Lid for the cable box that rides on a palletizing arm's elbow.

- Box rim: 384 × 220 mm, measured outside.
- Six M6 threads to screw to: 182 mm to each side of the middle and on the middle line itself, each 100 mm to front and back. Their posts stand 2 mm above the rim.
- A 3 mm foam seal will be stuck to the underside. It needs to lap the rim outward by a few millimetres.
- The lid moves with the arm at up to 90°/s, in abrasive dust, and is opened for service with a hand tool.
- 200 a year, painted in the arm's colour.

The posts carry the lid and set the seal's squeeze, so it needs no folded rim to locate it. It can stay a flat plate: one laser cut, no bending, and it stacks flat for coating.

It measures 392 × 228 mm, 4 mm over the box on every side, which gives the foam its lap outside the wall. Corners of 4 mm leave no sharp points. The laser still leaves sharp edges along the sheet, which can cut a hand and on which powder draws thin: break them by 0.5 mm all round before coating.

DC01 sheet of 3 mm is stiff enough to keep the foam pressed over the 200 mm between screws at the short ends, the widest gap. The six holes are 6.6 mm for M6, and that play takes up the small errors of posts welded into a folded box.

Powder coating covers faces and edges.

CAD program (CadQuery, mm):

```python
"""Top lid."""

import cadquery as cq

CLEAR = {3: 3.4, 4: 4.5, 5: 5.5, 6: 6.6, 8: 9, 10: 11, 12: 13.5, 16: 17.5}

SHEET = 2
TOP_BOX = (384, 220, 135)
PILLAR = 16
LID = 3
LID_LAP = 4


def pillars(box):
    """In the corners, and half way along each long wall."""
    x, y = [(side - PILLAR) / 2 - SHEET for side in box[:2]]
    middles = [(0, -y), (0, y)] if x > y else [(-x, 0), (x, 0)] if y > x else []
    return [(x, y), (-x, y), (-x, -y), (x, -y)] + middles


result = (
    cq.Workplane("XY")
    .rect(TOP_BOX[0] + 2 * LID_LAP, TOP_BOX[1] + 2 * LID_LAP)
    .extrude(LID)
    .edges("|Z")
    .fillet(LID_LAP)
    .faces(">Z")
    .workplane(origin=(0, 0, LID))
    .pushPoints(pillars(TOP_BOX))
    .hole(CLEAR[6])
)
```
